Staff pour disinfectant into a robot's tank from a can, through a hatch in its side. This piece guides the liquid in and takes the stopper. Datum: the centre of a 28 mm hole in the tank's flat top.

- Tank: HDPE, 3 mm wall. The joint must stay tight for life. Toward the hatch the top is flat only to 17 mm from the hole's axis; there its edge begins to round.
- Stopper: a 50 mm silicone bung that enters 4.5 mm, with a 56 mm flange on the rim.
- The hatch's frame is 35 mm from the hole's axis, and the can comes in over it. A drip chute under the frame passes 29 mm from the axis when the robot's hood is lowered over the tank.
- The liquid is peroxide of 3 to 8 % or hypochlorous acid.
- No puddle should stay in the piece.

Need: 200 a year.

A joint that lasts calls for a weld, and so for the tank's own material. The cup is turned from HDPE rod and spin-welded: its 28 mm spigot centres it in the hole, and a flat shoulder, 6 mm wide, is the weld face. Toward the hatch the shoulder reaches 3 mm past the tank's flat, so the weld is only 3 mm wide there; it is still a closed ring, as wide as the tank's wall is thick. A round part suits both spinning and the lathe, and 200 a year don't pay for a mould.

The cup is 56 mm across, which gives the bung's flange its full seat and leaves 7 mm to the hatch's frame. The chute clears it by only 1 mm as the hood comes down, so the cup can't be made wider. It is only 11 mm high, so that the can passes over it easily. The 50 mm mouth is straight for its upper 5 mm, just more than the bung needs.

Below that the floor falls 4 mm toward a 22 mm outlet, so what is spilled in the cup runs into the tank. The spigot ends level with the inside of the tank's wall.

The part in CadQuery (millimetres):

```python
"""Filler cup. A funnel just inside the hatch's sill, spin-welded into the reservoir."""

import cadquery as cq

TANK_WALL = 3
FILLER = (56, 11)
FILLER_MOUTH = 50
FILLER_SPIGOT = 28


def turned(*points):
    """A solid of revolution through points of radius and height."""
    return cq.Workplane("XZ").polyline(points).close().revolve(360, (0, 0, 0), (0, 1, 0))


FILLER_OUTSIDE = [(FILLER_SPIGOT / 2, -TANK_WALL), (FILLER_SPIGOT / 2, 0), (FILLER[0] / 2 - 8, 0), (FILLER[0] / 2, 4), (FILLER[0] / 2, FILLER[1])]
FILLER_INSIDE = [(FILLER_MOUTH / 2, FILLER[1]), (FILLER_MOUTH / 2, 6), (FILLER_SPIGOT / 2 - 3, 2), (FILLER_SPIGOT / 2 - 3, -TANK_WALL)]

result = turned(*FILLER_OUTSIDE, *FILLER_INSIDE)
```
